Our camera head may tilt 45 degrees each way and no further. Design the ring on the tilt shaft that carries the stop pin, a 6 x 20 steel dowel.

Work from the face of the shaft's bearing. Its inner ring is 28.8 outside and turns with the shaft; the side plate flush with it doesn't. The shaft is 25 mm with a flat 11.7 from its axis, from 5 to 17 up. Two rubber buffers, 12 across and 16 tall, stand on the side plate, 30 out from the axis and 62.5 degrees either side of the pin when the head is level. Seen from the ring's free end, the pin points a quarter turn clockwise from the flat.

The motor can drive the pin into a buffer with 10 N m. 50 a year.

The pin meets a buffer when it has turned 62.5 degrees less asin(9/30) = 17.5, which is the 45 wanted. It touches the rubber 28.6 mm from the axis, where 10 N m is 349 N.

That force levers on the pin's seat. A 42 mm outside diameter gives the dowel 8 mm of metal to sit in and stays 3 mm clear of the buffers. The pressure there comes to about 71 MPa, which 6061-T6 carries, so a small turned ring will do. The pin is pressed into a 5.97 mm hole, 11 up, where it meets the buffers well below their tops.

The ring is 17 high. Its 28 mm nose stands 1 mm out and touches only the bearing's inner ring, so nothing rubs on the side plate.

An M5 set screw on the flat keeps it from turning. One screw against 10 N m is the tight spot, and its hold is to be tested.

The model, in build123d:

```python
"""Stop collar."""

from build123d import *

HIGH = (Align.CENTER, Align.CENTER, Align.MAX)
SHAFT_D = 25
SHAFT_FLAT = 11.7
HUB_R = 18
SET_Z = 11
HUB_BORE = SHAFT_D / 2 + 0.01
STOP_PIN_D = 6
COLLAR_R = 21


def aim(at, way, x_dir=None):
    return Plane(at, x_dir=x_dir, z_dir=way).location


HUB_SET = aim((SHAFT_FLAT, 0, SET_Z), (1, 0, 0))
STOP_PIN = aim((0, -SHAFT_D / 2 - 0.5, SET_Z), (0, -1, 0))


def outline(points):
    """A polygon; a third number rounds that corner."""
    with BuildSketch() as sketch:
        area = sum(a[0] * b[1] - a[1] * b[0] for a, b in zip(points, [*points[1:], points[0]]))
        Polygon(*[tuple(p[:2]) for p in (points if area > 0 else points[::-1])], align=None)
        for p in points:
            if len(p) > 2 and p[2]:
                fillet(sketch.vertices().sort_by_distance((p[0], p[1], 0))[0], p[2])
    return sketch.sketch


def spin(profile, mode=Mode.ADD):
    """Revolves (radius, z) points about z."""
    revolve(Plane.XZ * outline(profile), Axis.Z, mode=mode)


def drill(places, d, depth, above=0):
    """Holes down from each place, begun a little above it on a curved face."""
    with Locations(*[p * Pos(0, 0, above) for p in places]):
        Cylinder(d / 2, depth + above, align=HIGH, mode=Mode.SUBTRACT)


def worm_hub(r=HUB_R):
    """A hub on the 25 mm shaft whose nose bears on a bearing's inner ring."""
    return [(SHAFT_D / 2 + 0.5, 0), (14, 0), (14, 1), (r, 1)]


bore, high = HUB_BORE, SET_Z + 6
with BuildPart() as part:
    spin([*worm_hub(COLLAR_R), (COLLAR_R, high - 0.5), (COLLAR_R - 0.5, high), (bore, high), (bore, 0.5)])
    drill([HUB_SET * Pos(0, 0, 11)], 5, 13)
    drill([STOP_PIN * Pos(0, 0, 10)], STOP_PIN_D - 0.03, 12)

result = part.part
```
